The adjusting nut of a caliper pushes a swivelling post by way of this piece, which must also hold the nut clear of the leg. Distances are from the post's axis, along the screw.

1. It slides on an M3.5 screw, whose axis is 3.5 mm below the leg's underside. It passes under the leg.
2. The post is 6 mm round, with a 3.7 mm cross hole and a 90° countersink 5.2 mm wide. The piece must centre itself there.
3. The leg's edge is 3.8 mm away when shut, and leans up to 30.4° towards the nut as the tool opens.
4. The nut is 12.5 mm across and stands higher than the leg's underside. Its near face may be up to 13.5 mm away.
5. The push is up to 14 N in use and 340 N when the nut is forced, with the nut turning against the end.
6. Oily hands, chips; 6,000 a year.

Free-cutting steel suits this small turned tube: 340 N on the 7.3 mm² behind the nose's chamfer is 46 MPa. It is drilled, parted off and nickel plated.

The length follows from the leg. Fully open, the leg's edge comes 7.5 mm from the post's axis at the height where the nut could touch it. A 9.5 mm sleeve puts the nut's face at 12 mm, which leaves more than 4 mm between them.

The outside is 6 mm, so it passes under the leg with 0.5 mm to spare. The 3.7 mm bore has 0.2 mm of play on the screw. Because of that play the nose carries a 0.3 mm, 45° chamfer, which seats in the countersink and centres the sleeve. The nose is 4.8 mm across behind the chamfer and widens to the full 6 mm over the first 3 mm. The other end is a flat ring for the nut.

The model, in CadQuery:

```python
"""Thrust sleeve. z = 0 is the end of the nose, 2.5 mm from the post's axis; z runs towards the nut."""

import cadquery as cq

EDGE = 0.3
CLEAR_D = 3.7  # bore of the sleeve and the guide post
SLEEVE_D, SLEEVE_L, NOSE_D, NOSE_L = 6, 9.5, 4.8, 3

result = (
    cq.Workplane("XZ")
    .polyline([
        (CLEAR_D / 2, 0),
        (NOSE_D / 2 - EDGE, 0),
        (NOSE_D / 2, EDGE),
        (SLEEVE_D / 2, NOSE_L),
        (SLEEVE_D / 2, SLEEVE_L),
        (CLEAR_D / 2, SLEEVE_L),
    ])
    .close()
    .revolve(360, (0, 0, 0), (0, 1, 0))
)
```
